Design the upper half of the gear case that drives both tracks of a small robot. Datum: x forward from the sprocket axis, y outward from the middle, both sides alike, z up from the plane of all shafts, in mm.
- The lower half meets it at z = 0; its screws come from below, where you want them.
- Motors at x = 43.25: can 20.1, 15.1 over its flats, from y = 3.5 to 28.5; front boss 6.15, rear boss 10. Their four leads, 1.3 thick, leave upward near y = 6 and run forward over the top, where a hull rib at x = 62.1, out to y = 11, ends at z = 13.1 and pinches them against this half.
- Gear pins 2 x 12 at x = 33.25, 23.25 and 11.75, from y = 29.4, 32 and 36.
- Sprocket shafts: 4 thick from y = 27, 4.8 from 48.2 to 54.5. Sprockets start at y = 54.
- Largest gear radius 9.6. At stall the last mesh pushes shaft and last pin apart in z with 17 N.
- Four hull bosses, 5.4 across, reach down to z = 1.3 at x = 26.5 and 60, y = 19. Each takes a 2.6 x 8 thread-forming screw from below, through both halves.
- Room: z = 12.2; y = 46 ahead of x = 22.5.
- 50,000 a year.

Every shaft lies in the seam, so this half needs only open half-round seats. One core forms them all, and the gear centres depend on one block of steel. ABS is stiff, shrinks evenly and takes thread-forming screws.

The shell is 1.6 mm thick with an outer radius of 12 mm, which leaves 10.4 mm inside for gears and cans. Cross walls carry the pins, and ribs rest on the cans' flats so that the motors can't turn. Bosses carry the outer shaft bearings out to y = 53.75, close to the sprockets' side load.

The 17 N at the last mesh tries to open the seam. I therefore put each screw at x = 6.5, y = 33.2, between the shaft and the last pin. Its boss reaches 1.2 mm past the seam and so locates the lower half. Four wells take the hull's bosses on a 1.3 mm floor. Two slots of 24.5 x 6 mm in the top let the leads out.

The part in CadQuery (millimetres):

```python
"""Upper drive case."""

import math
import cadquery as cq

THIN = 1.6  # ribs and gear cases
DRAFT = 0.6  # degrees
BOSS_D, PILOT, CLEAR, HEAD_ROOM, WELL_D = 5.4, 2.1, 2.8, 5.6, 8
GRIP = 10
CAN_FLATS = 15.1
CAN_L = 25
NOSE_D = 6.15
TAIL_D = 10
MODULE = 0.5
PINION_Z, CLUSTER_Z, LAST_CLUSTER_Z, OUTPUT_Z = 10, 30, 36, 37
PIN_D = 2
TRACK_PIN_L = 12
PIN_END_PLAY = 0.4
CASE_R, CASE_FRONT, CASE_SHOULDER, CASE_NARROW, CASE_WIDE, CASE_BOSS_END = 12, 65, 18.5, 45.4, 50, 53.75
CASE_MOUNTS = [(x, y) for x in (26.5, 60) for y in (-19, 19)]
CASE_SCREWS = [(6.5, y) for y in (-33.2, 33.2)]  # between each drive shaft and its last gear pin, where the mesh pries the halves apart
CASE_FLOOR, CASE_SPIGOT = 1.3, 1.2
TRACK_MOTOR_Y, BULKHEAD_T, CASE_BOSS_R = 28.5, 2.7, 4.1
CLUSTER_L = 6.8
LAST_CLUSTER_L = 8.2
LAST_X = MODULE * (OUTPUT_Z + PINION_Z) / 2
SECOND_X = LAST_X + MODULE * (LAST_CLUSTER_Z + PINION_Z) / 2
FIRST_X = SECOND_X + MODULE * (CLUSTER_Z + PINION_Z) / 2
TRACK_MOTOR_X = FIRST_X + MODULE * (CLUSTER_Z + PINION_Z) / 2
OUTPUT_Y = 41.8
STAGES = [(FIRST_X, 31.5, CLUSTER_L, 29.4), (SECOND_X, 34.8, CLUSTER_L, 32), (LAST_X, 38.1, LAST_CLUSTER_L, 36)]  # x, y of the gear, its length, y of its pin
DRIVE_SHAFT_D = 4
DRIVE_JOURNAL_D = 4.8


def lean(height):
    return abs(height) * math.tan(math.radians(DRAFT))


def drafted(x0, x1, y0, y1, z, height):
    """The oblong extruded from z, narrowing as it goes."""
    return (
        cq.Workplane("XY", origin=((x0 + x1) / 2, (y0 + y1) / 2, z))
        .rect(x1 - x0, y1 - y0)
        .extrude(height, taper=DRAFT)
    )


def post(at, d, start, end):
    """A round post, or the pin of a hole, of diameter d at start; it narrows toward end."""
    way = cq.Vector(0, 0, math.copysign(1, end - start))
    cone = cq.Solid.makeCone(d / 2, d / 2 - lean(end - start), abs(end - start), cq.Vector(*at, start), way)
    return cq.Workplane(obj=cone)


def rod(at, d, start, end, plane="XY"):
    return cq.Workplane(plane).workplane(offset=start).moveTo(*at).circle(d / 2).extrude(end - start)


def pilot(at, d, mouth, floor):
    """A drafted hole with a lead-in; d is its size half way down a screw's grip."""
    way = cq.Vector(0, 0, math.copysign(1, floor - mouth))
    lead_in = cq.Solid.makeCone(d / 2 + 0.35, d / 2 - 0.05, 0.4, cq.Vector(*at, mouth), way)
    return post(at, d + lean(min(abs(floor - mouth), GRIP)), mouth, floor).union(cq.Workplane(obj=lead_in))


def case_body(wall):
    """Half the drive case, less a wall all round."""
    r, wide, narrow = CASE_R - wall, CASE_WIDE - wall, CASE_NARROW - wall
    profile = (
        cq.Workplane("XZ")
        .moveTo(0, r)
        .threePointArc((-r, 0), (0, -r))
        .lineTo(CASE_FRONT + 1, -r)
        .lineTo(CASE_FRONT + 1, r)
        .close()
        .extrude(CASE_WIDE + 1, both=True)
    )
    return (
        drafted(-CASE_R - 2, CASE_SHOULDER - wall, -wide, wide, 0, CASE_R + 1)
        .union(drafted(-CASE_R - 2, CASE_FRONT - wall, -narrow, narrow, 0, CASE_R + 1))
        .intersect(profile)
    )


def shaft_bore():
    """The inner and the outer bearing of both drive shafts."""
    bore = rod((0, 0), DRIVE_SHAFT_D + 0.2, -OUTPUT_Y, OUTPUT_Y, "XZ")
    for s in (1, -1):
        bore = bore.union(rod((0, 0), DRIVE_JOURNAL_D + 0.2, s * OUTPUT_Y, s * CASE_BOSS_END, "XZ"))
    return bore


def case_half():
    """What both halves share: the shell, and the seats of motors, pins and shafts."""
    high, rear = CASE_R - THIN, TRACK_MOTOR_Y - CAN_L - 0.1
    room = case_body(0.5)

    def block(x0, x1, y0, y1):
        """A seat of the given size at the parting plane, widening toward the roof."""
        top = high + 0.5
        grow = lean(top)
        return drafted(x0 - grow, x1 + grow, -y1 - grow, -y0 + grow, top, -top - 1).intersect(room)

    seats = block(-CASE_R, CASE_FRONT, TRACK_MOTOR_Y + 0.15, TRACK_MOTOR_Y + BULKHEAD_T)
    seats = seats.union(block(TRACK_MOTOR_X - 9, TRACK_MOTOR_X + 9, rear - THIN, rear - 0.05))
    for x, y, length, pin_y in STAGES:
        if y - TRACK_MOTOR_Y > BULKHEAD_T + 1:
            seats = seats.union(block(x - 1.8, x + 1.8, pin_y - 1.2, y - 0.2))
        seats = seats.union(block(x - 1.8, x + 1.8, y + length + 0.2, CASE_WIDE))
    for y in (rear + 8, TRACK_MOTOR_Y - 5):  # these keep the can from turning
        seats = seats.union(
            drafted(TRACK_MOTOR_X - 6, TRACK_MOTOR_X + 6, -y - 0.7, -y + 0.7, high, CAN_FLATS / 2 + 0.05 - high)
        )
    seats = seats.union(
        cq.Workplane("XZ")
        .workplane(offset=CASE_WIDE - 1)
        .moveTo(CASE_BOSS_R, 0)
        .threePointArc((0, CASE_BOSS_R), (-CASE_BOSS_R, 0))
        .close()
        .extrude(CASE_BOSS_END - CASE_WIDE + 1)
    )

    half = case_body(0).cut(case_body(THIN)).union(seats).union(seats.mirror("XZ"))
    half = half.cut(shaft_bore()).cut(rod((TRACK_MOTOR_X, 0), TAIL_D + 0.1, -rear - 1, rear + 1, "XZ"))
    for s in (1, -1):
        half = half.cut(rod((TRACK_MOTOR_X, 0), NOSE_D + 0.1, s * (TRACK_MOTOR_Y - 1), s * (TRACK_MOTOR_Y + 4), "XZ"))
        for x, _, _, y in STAGES:
            half = half.cut(rod((x, 0), PIN_D + 0.04, s * (y - 0.05), s * (y - 0.05 + TRACK_PIN_L + PIN_END_PLAY), "XZ"))
    for at in CASE_MOUNTS:
        half = half.union(post(at, WELL_D + 0.4, high + 0.5, 0))
    for at in CASE_MOUNTS:
        half = half.cut(post(at, HEAD_ROOM, CASE_R, CASE_FLOOR)).cut(rod(at, CLEAR, 0, CASE_R))
    return half


def make_upper_case():
    case = case_half()
    for at in CASE_SCREWS:
        case = case.union(post(at, BOSS_D + 0.2, CASE_R - 1, -CASE_SPIGOT))
    for at in CASE_SCREWS:
        case = case.cut(pilot(at, PILOT, -CASE_SPIGOT, CASE_R - THIN))
    leads = (
        cq.Workplane("XY", origin=(TRACK_MOTOR_X + 3.75, 0, CASE_R - THIN))
        .pushPoints([(0, 6.6), (0, -6.6)])
        .rect(24.5, 6)
        .extrude(THIN)
    )  # ways for the leads
    return case.cut(leads)


result = make_upper_case()
```
